- Drives a winch drum from a small servo motor. To release the drum, the motor swings away and pulls this gear out of mesh under full load.
- Datum: shoulder of the motor's output.
- Motor output: 25-tooth spline, 6 mm over the tips, 2.9 mm long, with an M3 thread in its end.
- Drum gear: 22 teeth, module 1, 20° pressure angle, axis 22 mm away, from 0 to 5 mm. The ratio is 1:1.
- A wall stands 5.5 mm from the datum; nothing may touch it, screw head included.
- Torque: 1.15 N m at most, 1.0 at the moment of release.
- The teeth must find their gaps again each time the motor swings back.
- 18 a year; dry, some grit.

The ratio and the centres fix 22 teeth of module 1. At 1.15 N m the tooth force is 105 N, and a face 5 mm wide sees 105 / (5 x 1 x 0.33) = 64 MPa at the root. Strength alone would allow a softer gear.

The release decides the material. As the gears part, the last contact is tip on tip at full load, which would roll over soft edges and chip brittle ones. So the gear is 42CrMo4, hardened through, tempered tough and tumbled to round the tips. Each tooth is cut 0.12 mm thin, which gives play for going back into mesh.

The spline is broached with 0.08 mm of play and is 3 mm long. The other 2 mm are opened to 8 mm across. A washer and a button-head screw sink in there and end 5.15 mm from the datum, clear of the wall.

CAD program (build123d, mm):

```python
"""Pinion."""

from math import acos, cos, degrees, pi, radians, sin, tan
from build123d import *

SPLINE_D, SPLINE_ROOT, SPLINE_TEETH, SPLINE_L = 6, 5.5, 25, 3  # 25T servo spline
MODULE = 1
TEETH = 22
BACKLASH = 0.12
GEAR_W = 5
PINION_RECESS = 8
SPLINE_PLAY = 0.08


def polar(r, angle, centre=(0, 0)):
    return centre[0] + r * cos(radians(angle)), centre[1] + r * sin(radians(angle))


def gear_outline():
    """Involute teeth, pressure angle 20 degrees; one tooth stands on +x."""
    pitch_r = MODULE * TEETH / 2
    base_r, tip_r, root_r = pitch_r * cos(radians(20)), pitch_r + MODULE, pitch_r - 1.25 * MODULE

    def half_angle(r):
        roll = acos(min(base_r / r, 1))
        return degrees((pi * MODULE / 2 - BACKLASH) / (2 * pitch_r) + tan(radians(20)) - radians(20) - tan(roll) + roll)

    with BuildSketch() as gear:
        with BuildLine():
            for k in range(TEETH):
                flank = {s: [polar(r, 360 * k / TEETH + s * half_angle(r)) for r in (root_r, base_r, pitch_r, tip_r)] for s in (-1, 1)}
                for points in flank.values():
                    Line(*points[:2])
                    ThreePointArc(*points[1:])
                RadiusArc(flank[1][3], flank[-1][3], tip_r)
                RadiusArc(polar(root_r, 360 * (k + 1) / TEETH - half_angle(root_r)), flank[1][0], root_r)
        make_face()
    return gear.sketch


def spline_corners(play=0, tips=SPLINE_D, roots=SPLINE_ROOT, teeth=SPLINE_TEETH):
    return [polar(((tips, roots)[k % 2] + play) / 2, 180 * k / teeth) for k in range(2 * teeth)]


with BuildPart() as pinion:
    extrude(gear_outline(), amount=GEAR_W)
    with BuildSketch():
        Polygon(*spline_corners(SPLINE_PLAY), align=None)
    extrude(amount=GEAR_W, mode=Mode.SUBTRACT)
    with Locations((0, 0, GEAR_W)):
        Hole(PINION_RECESS / 2, GEAR_W - SPLINE_L)

result = pinion.part
```
